A vacuum valve's body is closed by a flanged steel base with a tube standing on it. The bonnet clamps that base down, and a removable coil sits above it. Heights are from the body's top face, which is 48 mm square.

- The base's flange is 34 mm across, its top at 3. A 23.9 mm collar rises from it through the bonnet.
- Four M4 x 12 screws on a 38 mm square, with heads 7 mm across and 4 high, pull 1,000 N each. They must reach at least 8 mm into the body.
- All of that force must go into the base's flange.
- The coil's underside is at 8.5. A wave washer, 29.6 mm outside and 24.7 inside, works between coil and bonnet at a height of 1.5 mm and 45 N.
- Nothing else may touch the coil.
- Room air, 5 to 60 °C; 3,000 a year.

Every feature can be cut from above or below, so I mill the bonnet from extruded 6063-T6 flat bar in two set-ups. It follows the body's 48 mm square and is 7.25 mm thick.

The recess underneath is 35 mm across and 2.75 deep, while the flange is 3 mm thick. The bonnet therefore bears on the flange alone, and a 0.25 mm seam stays open over the body.

The top face lies at 7.5, 1 mm below the coil. The washer needs 1.5 mm, so it sits in a pocket 30 mm across and 0.5 deep, which also centres it. Between pocket and recess 4 mm of metal remains.

The screw heads lie in counterbores 4.2 mm deep, just under the face. That leaves 3.05 mm below them, and the screws reach 8.7 mm into the body. The 25 mm bore clears the collar by 0.55 mm all round. The front has two round-rooted slots with a low rib between them.

CAD program (build123d, mm):

```python
"""Bonnet. z = 0 is its underside, 0.25 above the body's top face.
Heights named _Z are taken from the valve's bottom face instead, 80 below the body's top face."""

from build123d import *

EDGE = 0.3  # broken edges
BODY_W = 48
CORNER = 3
BODY_Z = 80
PANEL_W, PANEL_STEP = 33, 0.2  # sunk on three sides; the front has the rib and slots instead
SCREW_PITCH = 38
BONNET_Z = 87.5  # top face
RIB_H, RIB_COVE = 1, 1.5  # the rib's flanks are coves
SLOT_PITCH, SLOT_W = 21.5, 3.5
SLOT_D, SLOT_DEPTH = 4.2, 2.8  # round root of the slots, and its centre behind the front
CBORE_D, CBORE_H = 8, 4.2  # the heads lie just under the face
CLEAR_D = 4.5
BONNET_BORE, BONNET_RECESS_D = 25, 35
NIP = 0.25  # the seam stays open: the bonnet bears on the base's flange alone, and so clamps it
BASE_T = 3
CASE_Z = 88.5
WAVE_H = 1.5
WAVE_BORE = 30
HALF = BODY_W / 2
BONNET_T = BONNET_Z - BODY_Z - NIP
RECESS_H = BASE_T - NIP
WAVE_SINK = WAVE_H - (CASE_Z - BONNET_Z)
SCREW_PLACES = [(x * SCREW_PITCH / 2, y * SCREW_PITCH / 2) for x, y in ((-1, -1), (1, -1), (1, 1), (-1, 1))]
SLOT_PLACES = [(side * SLOT_PITCH / 2, -HALF + SLOT_DEPTH) for side in (-1, 1)]
STANDING = (Align.CENTER, Align.CENTER, Align.MIN)


def square_outline(front):
    """The square section of body and bonnet, anticlockwise; front lists the points between its front corners."""
    side = [(HALF, -HALF + CORNER), (HALF, -PANEL_W / 2), (HALF - PANEL_STEP, -PANEL_W / 2 + PANEL_STEP),
            (HALF - PANEL_STEP, PANEL_W / 2 - PANEL_STEP), (HALF, PANEL_W / 2), (HALF, HALF - CORNER)]
    return [(-HALF + CORNER, -HALF), *front, (HALF - CORNER, -HALF), *side, *[(-y, x) for x, y in side], *[(-x, -y) for x, y in side]]


def bonnet_outline():
    rib_w = SLOT_PITCH - SLOT_W
    with BuildSketch() as outline:
        Polygon(*square_outline([]), align=None)
        with Locations((0, -HALF)):
            Rectangle(rib_w, 2 * RIB_H)
        with Locations((0, -HALF - RIB_COVE)), GridLocations(rib_w, 0, 2, 1):
            Circle(RIB_COVE, mode=Mode.SUBTRACT)
        with Locations(*SLOT_PLACES):
            Circle(SLOT_D / 2, mode=Mode.SUBTRACT)
            Rectangle(SLOT_W, SLOT_DEPTH, align=(Align.CENTER, Align.MAX), mode=Mode.SUBTRACT)
    return outline.sketch


with BuildPart() as bonnet:
    extrude(bonnet_outline(), amount=BONNET_T)
    chamfer(bonnet.edges().group_by(Axis.Z)[-1], EDGE)
    Cylinder(BONNET_RECESS_D / 2, RECESS_H, align=STANDING, mode=Mode.SUBTRACT)
    with Locations((0, 0, BONNET_T)):
        CounterBoreHole(BONNET_BORE / 2, WAVE_BORE / 2, WAVE_SINK)
        with Locations(*SCREW_PLACES):
            CounterBoreHole(CLEAR_D / 2, CBORE_D / 2, CBORE_H)

result = bonnet.part
```
